The drive electrics at a robot's tail are reached by taking off two side covers. This is the left one. Its outer surface, with a guard over the wheel, is supplied. Datum: floor under the middle of the rear axle; points are (forward, up).

- Front edge, 1 mm seam to the flank: level at 795 up as far as (-68, 795), then down by way of corners at (38, 615) and (224, 420) to the bottom. The three corners are rounded by 10, 400 and 50 mm.
- Middle, 1 mm seam to the right cover. Two plastic laps, bonded inside this cover, back the seam and take the right cover's two M3 screws. The lower lap also fills the 16 mm between this cover and the frame's tail.
- M3 threads in the flank's strip at (214, 215), (212, 385) and (127, 506).
- M4 thread in the frame's tail, 50 mm left of centre, 332 up. The welded frame may stray 2 mm.
- Tyre: 305 × 60 mm, outer face 280 mm from the centre; it rises 22 mm.
- The rear bumper's top is at 197 at its face, and slopes up to 204 at the ends of its arms. These rise to 213 as it moves.
- The cover comes off to the left.
- 60 a year.

It comes off sideways, so I also form it sideways: ABS sheet drawn over a tool, then routed. The same direction that frees it from the tool frees it from the robot.

The draw is deep, from the middle of the back out past the tyre, and it thins the sheet. I work with a 2.8 mm wall.

The wheel opening is 360 mm wide and ends 302 mm up, a little below the tyre's top. The guard reaches over the rest of the tyre and leaves room for its 22 mm rise. Behind the wheel the lower edge is raised to 207 mm, and to 215 mm near the arms, so the bumper moves freely underneath.

The three front holes are 3.8 mm for M3 screws, because plastic meets plastic there and both grow alike. The tail hole is 8 mm for an M4 screw with a wide washer. That gives the 2 mm of float that the frame needs, and the seams are set before it is tightened.

CAD program (build123d, mm):

```python
"""Rear cover left."""

import functools
import math
from build123d import *

WALL, COVER_WALL = 3, 2.8                  # formed ABS shells; the rear covers are drawn deepest
SEAM = 1                                   # gap between panels that come off one by one
FLOAT = 2
SIDE_X, SIDE_Y, SIDE_Z, SIDE_LEAN, SIDE_TAPER = 400, 272, 100, 6.5, 3  # the flat of the flanks: a point on it, its lean, and its taper toward the nose
HEAD_Y, HEAD_TAPER, HEAD_LEAN = 142, 2.5, 1.2
FACE_X = 499
SCREEN_TOP_Z = 1001
SCREEN_LEAN = 28.5
LIDAR_X, ROOF_Z, ROOF_FALL = 389, 1236, 3
ARCH_Z, ARCH_R, ARCH_Y = 122, 180, 305


def tan(degrees):
    return math.tan(math.radians(degrees))


def flank(x, z):
    return x, SIDE_Y - (z - SIDE_Z) * tan(SIDE_LEAN) - (x - SIDE_X) * tan(SIDE_TAPER), z


def cheek(x, z, inset=0):
    return x, HEAD_Y + (FACE_X - x) * tan(HEAD_TAPER) + (SCREEN_TOP_Z - z) * tan(HEAD_LEAN) - inset, z


def roof_z(x):
    return ROOF_Z - (x - LIDAR_X) * tan(ROOF_FALL)


def nape_x(z):
    return 63 + (z - 1045) * tan(32)


def head_ring(front, corner, sides, nape_z):
    """A character line of the head: its front (x, z) and corner radius, two places on its side, and its height at the back."""
    (x, z), back = front, nape_x(nape_z)
    way = (Vector(*sides[0]) - Vector(*front)).normalized() * corner
    return [(x, cheek(x, z)[1] - corner, z), cheek(x, z), cheek(x + way.X, z + way.Y), cheek(*sides[0]), cheek(*sides[1]), cheek(back + 10, nape_z), (back, 0, nape_z)]


def head_rings(front):
    """The lines of the roof's edge: where its rounding starts, its corner, and where the flat top begins."""
    low = head_ring((front, roof_z(front) - 28), 14, [(400, roof_z(400) - 28), (255, 1190)], 1150)
    edge = head_ring((front, roof_z(front)), 14, [(410, roof_z(410)), (300, roof_z(300))], 1246)
    edge = [(x, y, roof_z(x)) for x, y, z in edge]
    top = [(x, y, roof_z(x)) for x, y in ((front - 28, 90), (front - 28, cheek(front, 1230)[1] - 28), (front - 42, cheek(front, 1230)[1] - 27), (420, 113), (350, 116), (310, 118), (306, 0))]
    return [low, edge, top]


BODY_LINES = [
    [(838, 100, 0), (818, 250, 0), flank(645, 0), flank(370, 0), flank(85, 0), (-190, 180, 0), (-202, 0, 0)],
    [(838, 100, 190), (817, 230, 190), flank(645, 200), flank(370, 260), flank(85, 370), (-190, 176, 530), (-202, 0, 530)],
    [(838, 99, 232), (816, 226, 236), flank(645, 280), flank(370, 385), flank(85, 530), (-90, 190, 700), (-101, 0, 700)],
    [(837, 98, 278), (812, 220, 284), flank(645, 360), flank(370, 495), flank(85, 660), (-92, 195, 800), (-103, 0, 800)],
    [(806, 96, 332), (786, 208, 345), flank(645, 440), flank(370, 605), flank(85, 790), (-22, 188, 905), (-33, 0, 905)],
    [(767, 94, 488), (740, 174, 492), flank(612, 596), flank(316, 906), flank(92, 988), (26, 180, 1016), (15, 0, 1016)],
    [(707, 110, 535), cheek(707, 535), cheek(677, 555), cheek(328, 942), cheek(122, 1024), cheek(nape_x(1041) + 10, 1041), (nape_x(1041), 0, 1041)],
    head_ring((707, SCREEN_TOP_Z - (707 - FACE_X) / tan(SCREEN_LEAN)), 30, [(345, 985), (145, 1055)], 1072),
    head_ring((FACE_X, SCREEN_TOP_Z), 14, [(360, 1050), (170, 1085)], 1100),
]


def line_between(share, corner):
    """A line that only creases the back: so far from the fourth line to the fifth, with a back corner of its own."""
    x, y, z = corner
    return [tuple(Vector(a) + (Vector(b) - Vector(a)) * share) for a, b in zip(BODY_LINES[3][:5], BODY_LINES[4])] + [corner, (x - 11, 0, z)]


BODY_LINES[4:4] = [line_between(0.8, (-46, 195, 881)), line_between(0.9, (-31, 188, 890))]  # a ledge across the back, above this cover
BODY_CREASES = [(0.3, 0.4), (0.4, 0.4), (0.4, 0.6), (0.1, 0.6), (0.4, 0.5), (0.5, 0.2), (0.05, 0.2), (0.14, 0.12), (0.15, 0.03), (0.03, 0.1), (0.05, 0.05), (0.9, 0.9)]
BODY_CORNERS = [(0.04, 0.12), (0.88, 0.88), (0.12, 0.03), (0.14, 0.2), (0.04, 0.35), (0.65, 0.3), (0.04, 0.04)]
BOOT_LINES = [
    [(150, 100, -10), (150, 240, -10), (-70, 250, -10), (-292, 212, -10), (-304, 0, -10)],
    [(150, 100, 180), (150, 226, 180), (-70, 246, 340), (-284, 198, 425), (-295, 0, 425)],
    [(130, 100, 270), (130, 216, 270), (-70, 226, 450), (-246, 182, 532), (-256, 0, 532)],
    [(100, 60, 572), (100, 110, 572), (-40, 130, 572), (-150, 130, 572), (-156, 0, 572)],
    [(60, 30, 572), (60, 60, 572), (-20, 70, 572), (-80, 60, 572), (-84, 0, 572)],
]
BOOT_CREASES = [(0.3, 0.4), (0.2, 0.2), (0.1, 0.1)]
BOOT_CORNERS = [(0.2, 0.2), (0.3, 0.3), (0.5, 0.5), (0.32, 0.32), (0.04, 0.04)]


def eased(points, rounds, closed):
    """Control points of a polyline whose corners are rounded by parabolas: end, middle, end, middle, ..."""
    ends = [] if closed else [(points[0], None)]
    for k, (before, after) in enumerate(rounds, 0 if closed else 1):
        p = points[k]
        ends += [(p + (points[k - 1] - p) * before, p), (p + (points[(k + 1) % len(points)] - p) * after, None)]
    ends.append(ends[0] if closed else (points[-1], None))
    out = []
    for (a, corner), (b, _) in zip(ends, ends[1:]):
        if (b - a).length > 1e-6:
            out += [a, (a + b) / 2 if corner is None else corner]
    return out + [ends[-1][0]]


def patch(net, inset, foot):
    """The control points of one smooth patch of a skin, inset under its surface; the foot of an inner skin runs 1 past that of the outer."""
    if not inset:
        return net
    face, steps = Face.make_bezier_surface(net), (0, 0.25, 0.5, 0.75, 1)
    inner = lambda a, b, c, d, e: (a * -13 + b * 48 - c * 36 + d * 16 - e * 3) / 12
    through = lambda a, b, c, d, e: [a, inner(a, b, c, d, e), (a * 13 - b * 64 + c * 120 - d * 64 + e * 13) / 18, inner(e, d, c, b, a), e]
    rows = [through(*(face.position_at(u, v) + face.normal_at(u, v) * inset for v in steps)) for u in steps]
    rows = [list(row) for row in zip(*(through(*column) for column in zip(*rows)))]
    if foot:
        rows[0] = [p + (q - p) * ((net[0][0].Z - 1 - p.Z) / (q.Z - p.Z)) for p, q in zip(*rows[:2])]
    return rows


def surface(net):
    face = Face.make_bezier_surface(net)
    normal = face.normal_at(0.5, 0.5)
    flat = all(abs((p - net[1][1]).dot(normal)) < 1e-7 for row in net for p in row)
    return Face(face.outer_wire()) if flat else face


def lofted(lines, creases, corners, inset):
    """A solid, the same left and right, lofted through character lines with rounded creases; its first and last lines are flat."""
    rounds = corners + corners[-2::-1]
    rounds[len(corners):] = [pair[::-1] for pair in rounds[len(corners):]]
    rings = [eased([Vector(*p) for p in line] + [Vector(x, -y, z) for x, y, z in line[-2::-1]], rounds, True) for line in lines]
    net = [list(row) for row in zip(*(eased(list(column), creases, False) for column in zip(*rings)))]
    bands = [[patch([row[j:j + 3] for row in net[i:i + 3]], inset, i == 0) for j in range(0, len(net[0]) - 1, 2)] for i in range(0, len(net) - 1, 2)]
    caps = [Face(Wire([Edge.make_bezier(*p[k]) for p in bands[k]])) for k in (0, -1)]
    return Solid(Shell([surface(p) for band in bands for p in band] + caps)).fix().clean()


@functools.cache
def body(inset=0):
    return lofted(BODY_LINES + head_rings(FACE_X), BODY_CREASES, BODY_CORNERS, inset)


@functools.cache
def boot(inset=0):
    return lofted(BOOT_LINES, BOOT_CREASES, BOOT_CORNERS, inset)


def outline(points, grow=0):
    """A polygon; a third number at a corner is its radius."""
    turn = sum(a[0] * b[1] - a[1] * b[0] for a, b in zip(points, points[1:] + points[:1]))
    with BuildSketch() as sketch:
        Polygon(*[p[:2] for p in (points if turn > 0 else points[::-1])], align=None)
        for p in points:
            if len(p) > 2 and p[2]:
                fillet(sketch.vertices().sort_by_distance(p[:2])[0], p[2])
        if grow:
            offset(amount=grow, kind=Kind.INTERSECTION)
    return sketch.sketch


def across(points, grow=0, start=-400):
    """What an outline in the side view takes in, from y = start to the left."""
    return extrude(Plane.XZ.offset(-start) * outline(points, grow), amount=400 - start, dir=(0, 1, 0), mode=Mode.PRIVATE)


def flare(x, side, profile, inset):
    """A wheel arch, turned about a line some 30 below the axle's."""
    half = outline(profile, -inset) & outline([(0, -100), (400, -100), (400, 400), (0, 400)])
    return Pos(x, 0, ARCH_Z) * Rot(0, 90, 0) * Rot(90 - 90 * side, 0, 0) * Solid.revolve(half.faces()[0], 360, Axis.Y)


def facing(origin, normal, x_dir):
    normal = Vector(normal).normalized()
    return Plane(origin, (Vector(x_dir) - normal * normal.dot(Vector(x_dir))).normalized(), normal)


SIDE = facing(flank(SIDE_X, SIDE_Z), (tan(SIDE_TAPER), 1, tan(SIDE_LEAN)), (-1, 0, 0))
HEM_SEAM = [(-400, 795), (-68, 795, 10), (38, 615, 400), (224, 420, 50), (224, 0)]
SILL_Z, SKIRT_Z = 108, 206
ARCH_END_Z = 214                           # room for the bumpers' arms, which rise as they swing in
MUDGUARD = [(-20, -20), (241, -20), (212, ARCH_Y - 2, 14), (-20, ARCH_Y + 24)]
BUTT = 0.08                                 # the flank's edge lies so far from the seam's line; this cover's edge keeps the rest of the gap


def arch_opening(x):
    with BuildSketch(Plane.XZ) as opening:
        with Locations((x, ARCH_Z - 100)):
            SlotOverall(2 * ARCH_R + 200, 2 * ARCH_R, rotation=90)
    return extrude(opening.sketch, amount=400, both=True, mode=Mode.PRIVATE)


@functools.cache
def tail(inset=0):
    """The body with its boot and the left mudguard."""
    with BuildPart() as solid:
        add(body(inset))
        add(boot(inset))
        add(flare(0, 1, MUDGUARD, inset))
        if inset < WALL:
            fillet([e for e in solid.edges(Select.NEW) if e.center().Z > 60 and e.center().Y > 200], 2)
    return solid.part


BOOT_SCREWS, BOOT_HOLE, BOOT_SEAT_X = [(y, 332) for y in (-50, 50)], 4 + 2 * FLOAT, -294.1
HEM_SCREWS, TWIN_Y = [(214, 215), (212, 385), (127, 506)], 12


def back_seat(lines, side):
    """A place beside the middle of the back, halfway between two character lines."""
    low, high = (Vector(line[-1]) + (Vector(line[-2]) - Vector(line[-1])) * (TWIN_Y / line[-2][1]) for line in lines)
    place, out = (low + high) / 2, (high - low).cross(sum((Vector(line[-2]) - Vector(line[-1]) for line in lines), Vector()))
    return facing((place.X, side * place.Y, place.Z), (out.X, side * out.Y, out.Z), (0, 1, 0))


TWIN_SCREWS = [back_seat(lines, -1) for lines in (BOOT_LINES[1:3], BODY_LINES[2:4])]


def cover_holes(side):
    turned = lambda v: (v[0], side * v[1], v[2])
    hem = [(Plane(turned(flank(*p)), z_dir=turned(tuple(SIDE.z_dir))), 3.8) for p in HEM_SCREWS]
    return [*hem, (Plane((BOOT_SEAT_X, *BOOT_SCREWS[side > 0]), z_dir=(-1, 0, 0)), BOOT_HOLE), *((seat, 3.8) for seat in TWIN_SCREWS if side < 0)]


@functools.cache
def cover_blank():
    edge = [*HEM_SEAM[:-1], (224, SILL_Z - SEAM), (-100, SILL_Z - SEAM), (-100, ARCH_END_Z), (-218, ARCH_END_Z, 20), (-233, SKIRT_Z), (-400, SKIRT_Z)]
    with BuildPart() as cover:
        add(tail(WALL - COVER_WALL) - tail(WALL))
        add(across(edge, BUTT - SEAM, SEAM / 2), mode=Mode.INTERSECT)
        add(arch_opening(0), mode=Mode.SUBTRACT)
    return cover.part


def mirrored(part):
    with BuildPart() as other:
        add(mirror(part, Plane.XZ, mode=Mode.PRIVATE))
    return other.part


side = 1

with BuildPart() as cover:
    add(cover_blank() if side > 0 else mirrored(cover_blank()))
    for plane, d in cover_holes(side):
        with Locations(plane):
            Hole(d / 2, 8)

result = cover.part
```
